Job: close the water jacket round the upper seal flange of a furnace tube, so that its rubber seals stay cool.

The stainless flange body has two lands of 93.9 mm diameter, with a water channel open to the outside between them. From the body's underside the channel runs from 4 to 19 mm up. At 22 mm the body steps out to a rim of 108 mm. The whole flange hangs in a fork with a slot 112 mm wide, open to the front.

Water enters and leaves through two push-in fittings with G1/8 threads 5.5 mm long, which need a flat seat wider than 15 mm, as their 13 mm hexagon measures 15 mm across its corners. Both must point out of the fork's open front. The chiller gives 2 bar. The joint is permanent and must never leak, as electrics lie below. 30 a year.

A permanent, leak-free joint to a stainless body means welding, so the sleeve is 304 as well. It is turned and parted from hollow bar, 108 mm outside, 94 mm inside and 22 mm high. It slides over both lands with 0.1 mm of play, ends flush with the rim and leaves 2 mm each side in the fork.

Pressure does not set the wall: 0.2 MPa × 47 / 7 is only 1.3 MPa. The fittings do. Each needs a flat seat, so I mill a 16 mm spot face 1 mm deep; the curve falls away 0.6 mm over that width, so the seat comes out fully flat. Of the 7 mm wall, 6 mm remains for the 5.5 mm thread.

Both ports sit 11 mm up, within the channel's height. They point to the front left and front right, 75° apart, so the hoses stay clear of the fork.

The model, in OpenSCAD:

```openscad
// Top sleeve.

$fn = 96;

eps = 0.01;
G18 = 9.73;
SLEEVE_T = 7;
TOP_D = 108;
TOP_JACKET_H = 22;
TOP_PORTS = [230, 305];
TOP_PORT_Z = 11;


module sleeve(outside, inside, z0, z1) {
    translate([0, 0, z0])
        linear_extrude(z1 - z0)
            difference() {
                circle(d = outside, $fn = 360);
                circle(d = inside, $fn = 360);
            }
}

// G1/8 ports, each on a spot face 1 deep.
module water_ports(diameter, angles, z, wall) {
    for (angle = angles)
        rotate([0, 0, angle])
            translate([diameter / 2 + eps, 0, z])
                rotate([0, -90, 0]) {
                    cylinder(d = 16, h = 1 + eps);
                    cylinder(d = G18, h = wall + 1 + eps);
                }
}


difference() {
    sleeve(TOP_D, TOP_D - 2 * SLEEVE_T, 0, TOP_JACKET_H);
    water_ports(TOP_D, TOP_PORTS, TOP_PORT_Z, SLEEVE_T);
}
```
